While playing, a trumpeter's left thumb pushes the first valve's slide out and draws it back. The thumb needs an open rest that it can enter and leave quickly, for thumbs up to 21 mm wide.

The rest is brazed to a 7 mm stud, whose top stands 8.95 mm above the slide's axis and will be cupped to suit. With the slide home, the valve casing's wall is 18.5 mm ahead of the stud's centre. The thumb's force is up to 50 N along the slide, 14.5 mm above the stud. Sweat reaches every surface, and no edge may cut the skin. The shop builds 1,200 trumpets a year.

An open U suits a thumb that comes and goes; a closed ring would have to be threaded each time. I bend it from nickel silver flat bar, 5 mm wide and 3 mm thick, with edges rounded to 0.8 mm, then tumble and silver plate it. The bar brings only its four long edges round: left as cut, both ends would be square, and the thumb would pass their sharp edges each time it enters. So I round these edges too, while the bar is still straight. They get 0.7 mm, just under the bar's 0.8 mm, so that the corners model cleanly.

The bend has a 13 mm centreline radius. That leaves 23 mm inside for a 21 mm thumb, and the outer face stays 4 mm clear of the casing. At the foot of the U, 50 N on a lever of 13 mm bends a section of 6.9 mm³, which gives 94 MPa.

The leg beside the casing is straight and 22 mm long. The other is 17 mm long and leans out by 12°, because the bend stops at 168°. This widens the mouth by about 3 mm on the side away from the casing.

CAD program (FreeCAD, mm):

```python
"""Thumb saddle, lying on its side.

The origin is on the bar's centreline, where the straight leg meets the bend:
14.5 mm above the stud's top and 13 mm ahead of the stud's centre.
x points down to the slide, y away from the valve casing.
"""

import math

import FreeCAD as App
import Part
from FreeCAD import Vector

SADDLE_T = 3
SADDLE_R = 13
SADDLE_LEGS = (22, 17)
SADDLE_LEAN = 12
SADDLE_W, SADDLE_EDGE = 5, 0.8  # flat bar with round edges
SADDLE_TIP = 0.7  # rounds both ends; under SADDLE_EDGE, or the fillets degenerate at the corners


def bend_path(start, lead, radius, angle, tail):
    """Along x from start to lead, a bend toward +y, and a straight tail."""

    def on_bend(degrees):
        a = math.radians(degrees)
        return Vector(lead + radius * math.sin(a), radius * (1 - math.cos(a)), 0)

    a = math.radians(angle)
    bend_end = on_bend(angle)
    tail_end = bend_end + Vector(tail * math.cos(a), tail * math.sin(a), 0)
    return Part.Wire([
        Part.makeLine(Vector(start, 0, 0), Vector(lead, 0, 0)),
        Part.Arc(Vector(lead, 0, 0), on_bend(angle / 2), bend_end).toShape(),
        Part.makeLine(bend_end, tail_end),
    ])


SADDLE_BEND = (-SADDLE_LEGS[0], 0, SADDLE_R, 180 - SADDLE_LEAN, SADDLE_LEGS[1])

# the offset brings the core out to full size and rounds its corners
x = SADDLE_BEND[0]
y = SADDLE_T / 2 - SADDLE_EDGE
z = SADDLE_W / 2 - SADDLE_EDGE
core = Part.Face(Part.makePolygon([
    Vector(x, -y, -z),
    Vector(x, y, -z),
    Vector(x, y, z),
    Vector(x, -y, z),
    Vector(x, -y, -z),
]))
profile = core.makeOffset2D(SADDLE_EDGE).Faces[0].OuterWire

saddle = bend_path(*SADDLE_BEND).makePipeShell([profile], True, False, 1).removeSplitter()

# the ends of the straight and the leaning leg
straight_end = min(saddle.Faces, key=lambda f: f.CenterOfMass.x)
leaning_end = max(saddle.Faces, key=lambda f: f.CenterOfMass.y)
saddle = saddle.makeFillet(SADDLE_TIP, straight_end.Edges + leaning_end.Edges)

result = saddle
Part.show(result)
```
